The lifter grips this part of a guided barbell. Rolling it in the hands swings two hooks into or out of the rack's posts. The datum is the middle of the bar.

- It turns on a fixed 25 mm shaft, between two sockets whose faces are 605 mm to each side.
- A flanged plain bush sits in each end: 28 mm outside, 19.5 mm deep, with a 1.5 mm flange. Leave 0.5 mm of play at each end.
- An 8 mm thick hook is welded on at 585 mm to each side.
- The plates press each bush down with 662 N while the bar rests on the lifter's shoulders, in the worst case at one point in the middle.
- Hands must close round it, so 28 to 36 mm outside, and must find the same grip left and right without looking.
- Sweat, dry rooms; 1,500 a year.

Bending settles the tube. Each bush's middle is 593 mm from the support, so 662 × 593 = 393 N·m. On a 32 × 3 tube, with 1815 mm³, that is 216 MPa. S235 would leave 8%, so I use S355. The 32 mm outside suits the hand.

The sockets leave room for 1206 mm of tube between the bush flanges. Both ends are bored to 28 mm, 21 mm deep. The hooks' welds lie right over these seats and would pull them out of round, so they are bored after welding.

Three pairs of shallow rings, at 80, 230 and 470 mm from the middle, mark the grips. They are only 0.3 mm deep, with a 2 mm radius, so they take little from the section. Chrome plating stands up to sweat and hands.

CAD program (FreeCAD, mm):

```python
"""Hook tube. It turns on the greased shaft in a bush at each end."""

import FreeCAD as App
import Part
from FreeCAD import Vector

BAR = 25  # diameter of the fixed shaft
SIDE = 585
HOOK_TUBE = {"d": 32, "wall": 3}
GRIP_RINGS, RING_R, RING_DEPTH = (80, 230, 470), 2, 0.3  # rings mark the grips; the lathe is too short to knurl this tube
CARRIAGE = 40
SLIDE_PLAY = 0.5
BUSHES = {"Hook bush": (BAR + 0.2, 28, 35, 21, 1.5)}

HOOK_TUBE_HALF = SIDE + CARRIAGE / 2 - SLIDE_PLAY - BUSHES["Hook bush"][4]
HOOK_BUSH_SEAT, HOOK_BUSH_DEPTH = BUSHES["Hook bush"][1], BUSHES["Hook bush"][3]

r = HOOK_BUSH_SEAT / 2

bottom = Vector(0, 0, -HOOK_TUBE_HALF)
tube = Part.makeCylinder(HOOK_TUBE["d"] / 2, 2 * HOOK_TUBE_HALF, bottom).cut(
    Part.makeCylinder(HOOK_TUBE["d"] / 2 - HOOK_TUBE["wall"], 2 * HOOK_TUBE_HALF, bottom)
)

rings = [
    Part.makeTorus(HOOK_TUBE["d"] / 2 + RING_R - RING_DEPTH, RING_R, Vector(0, 0, s * z))
    for z in GRIP_RINGS
    for s in (-1, 1)
]

seat_end = HOOK_TUBE_HALF - HOOK_BUSH_DEPTH
seat = Part.makeCylinder(r, HOOK_BUSH_DEPTH, Vector(0, 0, seat_end)).fuse(
    Part.makeCone(0, r, 0.6 * r, Vector(0, 0, seat_end - 0.6 * r))
)

result = tube.cut(rings).cut(seat).cut(seat.mirror(Vector(0, 0, 0), Vector(0, 0, 1)))
Part.show(result)
```
